- Task: spread the light of an LED strip through a slit in the corner of a robot's plastic shell, close the slit and hide the strip.
- Datum: the corner's vertical centre line, at the slit's mid-height.
- Shell: outer radius 85.2 at mid-height, 2.8 mm thick, leaning inward by 3° as it rises.
- Slit: 6 mm high; at the shell's inner face it runs from 14° to 76°, and its ends widen outward.
- LED strip: 8 mm high, 2 mm thick, 12 V and 1 W, flexible; it is bonded to the back of this part from 17° to 73°.
- It goes in from inside the shell and must not stand proud outside.
- No load but a finger's push. Indoors, 800 a year.

The lens has to follow a leaning corner and fill a narrow slit. I print it in smoked resin: it passes the light yet looks dark when off, and the curved form needs no tool.

A nose 5.4 mm high fills the slit with 0.3 mm to spare above and below. Its face has the shell's own lean and lies 0.5 mm behind the outside where the wall is 2.8 mm thick. That is for the spread of a formed wall, which is a tenth or more: where the wall is 2.5 mm, a nose drawn flush would stand 0.3 mm proud, while this one still lies 0.2 mm behind. It comes flush only where the wall is down to 2.3 mm. It runs from 17° to 73°, so at the shell's inner face it stops 3° short of the slit's ends and goes in without forcing.

Behind it a flange 18 mm high runs from 11° to 79°. It overlaps the slit by 6 mm above and below and by 3° at each end, which gives the glue its area. A finger pushes the flange away from the shell, so the glue alone holds it. The glue has about 1200 mm² in all, but a fingertip loads only some 15 mm of the length, or 180 mm²: a push of 50 N puts about 0.3 N/mm² on that, and more along the slit's edge, where it peels. The glue must be a toughened one, which bears several N/mm². The flange follows the shell's inner face with 0.1 mm left for glue.

The back is a plain cylinder of radius 80.3, so the flexible strip lies flat on it. The flange is about 2 mm thick there.

The part in FreeCAD (millimetres):

```python
"""Light lens. About the corner's centre. The flange is bonded inside the skirt; the nose fills the slit."""

import math
import FreeCAD as App
import Part
from FreeCAD import Vector

SKIRT_R = 90
SKIRT_Z = 22
SKIRT_DRAFT = 3
SKIRT_T = 2.8  # what forming leaves of a 5 mm sheet
SLIT_Z, SLIT_H, SLIT_FROM, SLIT_TO = 114, 6, 17, 73  # degrees round each corner

ORIGIN, AXIS_Z = Vector(0, 0, 0), Vector(0, 0, 1)


def turned(points):
    """A half section (radius, z) to revolve about z."""
    corners = [Vector(r, 0, z) for r, z in points]
    return Part.Face(Part.makePolygon(corners + corners[:1]))


def skirt_r(z):
    """The skirt's corner radius at height z, below the shoulder."""
    return SKIRT_R - (z - SKIRT_Z) * math.tan(math.radians(SKIRT_DRAFT))


LENS_FLANGE = 9
LENS_T = 2
NOSE_SUNK = 0.5  # behind the shell's outside, for where forming leaves less than SKIRT_T

inner = lambda dz: skirt_r(SLIT_Z + dz) - SKIRT_T - 0.1
nose, back = SLIT_H / 2 - 0.3, inner(0) - LENS_T

flange = turned([(back, -LENS_FLANGE), (inner(-LENS_FLANGE), -LENS_FLANGE), (inner(LENS_FLANGE), LENS_FLANGE), (back, LENS_FLANGE)])
flange.rotate(ORIGIN, AXIS_Z, SLIT_FROM - 6)
lens = flange.revolve(ORIGIN, AXIS_Z, SLIT_TO - SLIT_FROM + 12)

face = turned([(back, -nose), (skirt_r(SLIT_Z - nose) - NOSE_SUNK, -nose), (skirt_r(SLIT_Z + nose) - NOSE_SUNK, nose), (back, nose)])
face.rotate(ORIGIN, AXIS_Z, SLIT_FROM)
lens = lens.fuse(face.revolve(ORIGIN, AXIS_Z, SLIT_TO - SLIT_FROM)).removeSplitter()

result = lens
Part.show(result)
```
